This plate closes the front of a vacuum pump's oil-sealed second stage and carries the rotor and oil pump. Places are x/y in mm from the shaft axis; z runs forward from the stage joint.

- Iron stator, x ±59, y −71 to 58, holding the O-ring; bore 90 at 0/−9; Ø8 dowels −50.5/36, 28/−58.5; M6 tie rods ±52/51, ±40/−49.
- Steel rotor: 24.97 journal, 16 long, 130 N load; Ø20 nose with 20×30×5 seal.
- Oil pump at z 22: M5 screws ±21/19, ±21/−60; Ø6 dowels 0/21, 0/−26; Ø4 ball seats at −8/−61 (bearing oil, on to the stator, 1.8 bar) and −20/−30 (relief, 3.2 bar). Springs: 20 free, 0.44 N/mm, ending 4.2 behind the seats.
- On top: M4 hood screw at x −9, z 7; M10×1 ballast valve, 25 deep, at x −41, z 11, feeding the stage at −41/3.

Oil reaches 75 °C. 3,000 a year.

Grey iron grows much as the steel journal does. In aluminium, 55 K of warming would open the bearing's 0.03 mm clearance by 25 × 55 × 0.000012 = 0.017 mm. The plate is sand cast to the stator's outline, with 1° of draft both ways from mid-thickness, then bored, drilled and ground. Its rear face stays plain, as the stator holds the O-ring.

The rotor runs directly in the iron. A seal seat 5.5 mm deep leaves 16.5 mm of bearing, at 130 / (25 × 16) = 0.3 MPa.

One kind of spring serves both ball valves because their pockets differ: 19 mm deep for the feed, 15 for the relief. It is squeezed 5.2 or 9.2 mm, and 2.3 or 4.0 N on a 12.6 mm² seat gives 1.8 or 3.2 bar.

A 5 mm drilling from the bottom edge crosses the feed pocket and reaches the bearing; its mouth is threaded M6 for a plug. From it, a 0.8 mm jet oils the stage. A side hole drains the relief.

The part in CadQuery (millimetres):

```python
"""End plate."""

import cadquery as cq

SAND_DRAFT = 1
SIDES = (-1, 1)
BOX_L = 201
BED = -46
SEAL_OD = 30
SEAL_T = 5
TUBE_AT = (-41, 88)
BEARING = 25
DRIVE_T = 22
HV_L = 105
CENTRE_T = 33
LV_L = 26
END_T = 22
STACK_W = 118
STACK_TOP = 58
STACK_LOW = -71
STACK_R = 50
TIES = [(s * x, v) for x, v in ((52, 51), (40, -49)) for s in SIDES]
DOWELS = [(-50.5, 36), (28, -58.5)]  # uneven, so that no plate goes on the wrong way round
STAGE_DOWEL_D, DOWEL_D = 8, 6  # m6 pins; those of the stages fix the top seal gaps and line up the bearings
DOWEL_PUSH = 0.01
GALLERY = (-8, -61)
WELL_X = -9
PUMP_SCREWS, PUMP_DOWELS = [(s * 21, v) for v in (19, -60) for s in SIDES], [(0, 21), (0, -26)]  # the dowels fix the oil pump's top gap of 0.1
RELIEF = (-20, -30)
FEED_BORE = 19
RELIEF_BORE = 15
CHECK_BORE = 25
BALLAST_PORT, OIL_JET = (TUBE_AT[0], 3), (GALLERY[0], -45)  # both open into the LV stage
BAFFLE_Y = 124
BAFFLE_SCREW = 70
Y_HOUSING = BOX_L
Y_DRIVE = Y_HOUSING - BED
Y_HV = Y_DRIVE - DRIVE_T
Y_CENTRE = Y_HV - HV_L
Y_LV = Y_CENTRE - CENTRE_T
Y_END = Y_LV - LV_L

# workplanes on the faces that are drilled
front = cq.Workplane("XY", origin=(0, 0, END_T))
rear = cq.Workplane("XY")
top = cq.Workplane("ZX", origin=(0, STACK_TOP, 0))  # points are (z, x)
bottom = cq.Workplane("XZ", origin=(0, STACK_LOW, 0))  # points are (x, z)
left = cq.Workplane("YZ", origin=(-STACK_W / 2, 0, 0))  # points are (y, z)

# The outline, drafted both ways from the middle, with a level top
plate = (
    cq.Workplane("XY", origin=(0, 0, END_T / 2))
    .moveTo(-STACK_W / 2, STACK_TOP + 2.5)
    .lineTo(-STACK_W / 2, STACK_LOW + STACK_R)
    .tangentArcPoint((STACK_R, -STACK_R), relative=True)
    .lineTo(STACK_W / 2 - STACK_R, STACK_LOW)
    .tangentArcPoint((STACK_R, STACK_R), relative=True)
    .lineTo(STACK_W / 2, STACK_TOP + 2.5)
    .close()
    .extrude(END_T / 2, both=True, taper=SAND_DRAFT)
    .copyWorkplane(top)
    .rect(4 * END_T, 2 * STACK_W)
    .cutBlind(10)
)

# tie rods, bearing and seal seat (DIN 3760)
plate = (
    plate.copyWorkplane(front).pushPoints(TIES).hole(6.6)
    .copyWorkplane(front).pushPoints([(0, 0)]).hole(BEARING)
    .copyWorkplane(front).pushPoints([(0, 0)])
    .cskHole(SEAL_OD, SEAL_OD + 2 * 0.6, 90, SEAL_T + 0.5)
)

# dowels of the stages
plate = (
    plate.copyWorkplane(rear).pushPoints(DOWELS)
    .circle((STAGE_DOWEL_D + DOWEL_PUSH) / 2).cutBlind(9)
)

# oil pump dowels and M5 screws
plate = (
    plate.copyWorkplane(front).pushPoints(PUMP_DOWELS).hole(DOWEL_D, 9)
    .copyWorkplane(front).pushPoints(PUMP_SCREWS).cboreHole(4.2, 5, 13, 15)
)

# baffle screw M4
plate = (
    plate.copyWorkplane(top)
    .pushPoints([(Y_END - BAFFLE_Y + BAFFLE_SCREW, WELL_X)])
    .cboreHole(3.3, 4, 10.5, 12.5)
)

# distribution valve with the oil gallery, and relief valve with its vent
plate = (
    plate.copyWorkplane(front).pushPoints([GALLERY]).cboreHole(4, 8, FEED_BORE)
    .copyWorkplane(front).pushPoints([RELIEF]).hole(8, RELIEF_BORE)
    .copyWorkplane(left).pushPoints([(RELIEF[1], END_T / 2)])
    .circle(5 / 2).cutBlind(STACK_W / 2 + RELIEF[0])
)

# oil feed with its M6 plug
plate = (
    plate.copyWorkplane(bottom).pushPoints([(GALLERY[0], END_T / 2)])
    .cboreHole(5, 6, 9, 65)
)

# check seat M10x1 and ballast drilling
plate = (
    plate.copyWorkplane(top).pushPoints([(END_T / 2, TUBE_AT[0])])
    .cboreHole(9, 10, 12, CHECK_BORE)
    .copyWorkplane(top).pushPoints([(END_T / 2, TUBE_AT[0])])
    .hole(4, STACK_TOP - BALLAST_PORT[1] + 1.5)
)

# ballast port and oil jet
plate = (
    plate.copyWorkplane(rear).pushPoints([BALLAST_PORT]).circle(2.5 / 2).cutBlind(END_T / 2)
    .copyWorkplane(rear).pushPoints([OIL_JET]).circle(0.8 / 2).cutBlind(9)
)

result = plate
```
